People empty this robot cleaner's bin over a kitchen bucket, so its cover must open with two thumbs and stay shut when the bin is carried with 50 g of dirt. Heights are from the floor, y points to the rear, and the origin is under the body's centre.

The bin's rim is flat at z 51.5 with a 1.5 mm wall. Its outline is 160 mm wide, starts at y −7 with 6 mm corners, and ends in an arc of radius 91.3. On each end wall, at y 16, an upright rib 2 mm wide stands out to x ±81.5 and ends at z 42. Beside the bin, pockets give room to x ±97 between y 8 and 28, down to z 38.5. Parts inside the bin reach z 51.3. The robot's lid presses on the cover at z 53. Dust must not leak at the rim. Production is 100,000 a year.

A flat polycarbonate plate, 1.5 mm thick, fills the height between rim and lid. A plug lip 3 mm deep fits inside the bin's wall with 0.15 mm of clearance. It centres the cover and makes a long, narrow path for dust.

Two clasps hang outside the ends and catch under the ribs. Their barbs are square and hold by 0.6 mm, so the bin's weight can't slide them off. They have 0.2 mm of room below the ribs, so that they snap in whatever the mouldings' scatter. Each arm is 1.6 mm thick and bends about 0.7 mm on its way down. Over 9.7 mm that strains it by 1.5 × 1.6 × 0.7 / 9.7² = 1.8 per cent. ABS bears that a few times, but at every emptying only about 1.5 per cent.

The plate runs on over each clasp as a thumb tab. Lifting the tab swings the clasp outward. The mould forms each barb through a window in the tab, so it needs no slides. The windows lie outside the bin's wall and let no dust out.

Each window leaves two strips of the tab, 2.1 mm long and 1.5 mm thick, to carry the clasp. To free the barb by 0.6 mm, 10.4 mm further down, they turn by 0.6 / 10.4 = 0.058 rad. If the plate stays flat, that strains them by 0.75 × 0.058 / 2.1 = 2.1 per cent. So in ABS both arms and strips are overstrained and may crack in use. The cover is therefore moulded in polycarbonate, which bears about 2.4 per cent time after time. That makes it 22.3 cm³ × (1.20 − 1.05) g/cm³ = 3 g heavier than in ABS, and the granules must be dried before moulding.

CAD program (build123d, mm):

```python
"""Bin cover, of polycarbonate: its clasps and their strips bend too far for ABS."""

import math
from build123d import *

DRAFT = 0.7
SHUT_OFF = 3  # degrees, on edges along which the mould's halves shut on each other
THIN = 1.5  # inner cases and ribs
PLAY = 0.2  # of a moulded running fit, on the diameter
SNAP_ROOM = 0.2  # past a square barb, so that it drops in
BIN_X = 80
BIN_FRONT_Y = -7
BIN_R = 91.3
BIN_CORNER = 6
BIN_TOP = 51.5
BIN_PLUG = 3
BIN_PLUG_GAP = 0.15
CLASP_X, CLASP_Y, CLASP_Z, CLASP_W, CLASP_T, CLASP_BARB = 81.5, 16, 42, 8, THIN, 0.6  # the cover's clasps catch under a rib at each end of the bin
FAR = 300  # beyond the whole body
ADD, CUT, KEEP = Mode.ADD, Mode.SUBTRACT, Mode.INTERSECT


def lean(height, draft=DRAFT):
    """How far a drafted face leans over that height."""
    return abs(height) * math.tan(math.radians(draft))


def profile_face(profile, plane):
    """A polygon; a third number rounds that corner."""
    with BuildSketch(plane) as section:
        Polygon(*[p[:2] for p in profile], align=None)
        for u, v, radius in [p for p in profile if len(p) == 3]:
            fillet(section.vertices().sort_by_distance((u, v, 0))[0], radius)
    return section.sketch


def prism(outline, z0, z1, mode=ADD, draft=DRAFT):
    """Extrudes an outline from z0 with draft: it narrows toward z1."""
    return extrude(Pos(0, 0, z0) * outline, z1 - z0, dir=(0, 0, 1), taper=draft, mode=mode)


def block(spots, size, z0, z1, mode=ADD, angle=0, corner=0, draft=DRAFT):
    """Drafted ribs or pockets that have their size at z0."""
    with BuildSketch() as outline:
        with Locations(*spots):
            RectangleRounded(*size, corner, rotation=angle) if corner else Rectangle(*size, rotation=angle)
    return prism(outline.sketch, z0, z1, mode, draft)


def hook(profile, width, z0, z1, draft=DRAFT):
    """A snap arm from its (x, z) profile, narrowing from its root at z0."""
    with BuildPart() as part:
        extrude(profile_face(profile, Plane.XZ), width, both=True)
        block([(0, 0)], (FAR, width), z0, z1, KEEP, draft=draft)
    return part.part


def bin_outline(grow):
    with BuildSketch() as outline:
        Circle(BIN_R + grow)
        with Locations((0, BIN_FRONT_Y - grow)):
            Rectangle(2 * (BIN_X + grow), FAR, align=(Align.CENTER, Align.MIN), mode=KEEP)
        fillet([v for v in outline.vertices() if abs(abs(v.X) - BIN_X - grow) < 0.01], BIN_CORNER + grow)
    return outline.sketch


CLASP_LEDGE_Z = CLASP_Z - SNAP_ROOM
CLASP_ROOT_X = CLASP_X + PLAY + lean(BIN_TOP - CLASP_LEDGE_Z, SHUT_OFF)


def clasp():
    face, barb, tip = CLASP_X + PLAY, CLASP_X - lean(BIN_TOP - CLASP_Z) - CLASP_BARB, CLASP_Z - 2.5
    return hook([(CLASP_ROOT_X + CLASP_T + 0.1, BIN_TOP), (face + CLASP_T, tip), (face, tip), (barb, CLASP_LEDGE_Z - 0.4), (barb, CLASP_LEDGE_Z), (face, CLASP_LEDGE_Z), (CLASP_ROOT_X, BIN_TOP)], CLASP_W, BIN_TOP, tip)


def clasp_windows():
    with BuildSketch() as windows:
        with Locations((0, CLASP_Y)):
            with PolarLocations(CLASP_ROOT_X, 2):
                Rectangle(CLASP_ROOT_X - BIN_X - 0.1, CLASP_W + 1, align=(Align.MAX, Align.CENTER))
    return windows.sketch


with BuildPart() as cover:
    extrude(Pos(0, 0, BIN_TOP) * bin_outline(0), THIN)
    prism(bin_outline(-THIN - BIN_PLUG_GAP), BIN_TOP, BIN_TOP - BIN_PLUG)
    prism(bin_outline(-THIN - BIN_PLUG_GAP - 1.2), BIN_TOP - BIN_PLUG, BIN_TOP, CUT)
    # lifting a thumb tab swings its clasp open; the window over each barb lies outside the bin
    block([(s * (BIN_X + 1.5), CLASP_Y) for s in (1, -1)], (8, CLASP_W + 5), BIN_TOP, BIN_TOP + THIN, corner=2)
    extrude(Pos(0, 0, BIN_TOP) * clasp_windows(), THIN, mode=CUT)
    with Locations((0, CLASP_Y)):
        with PolarLocations(0, 2):
            add(clasp())

result = cover.part
```
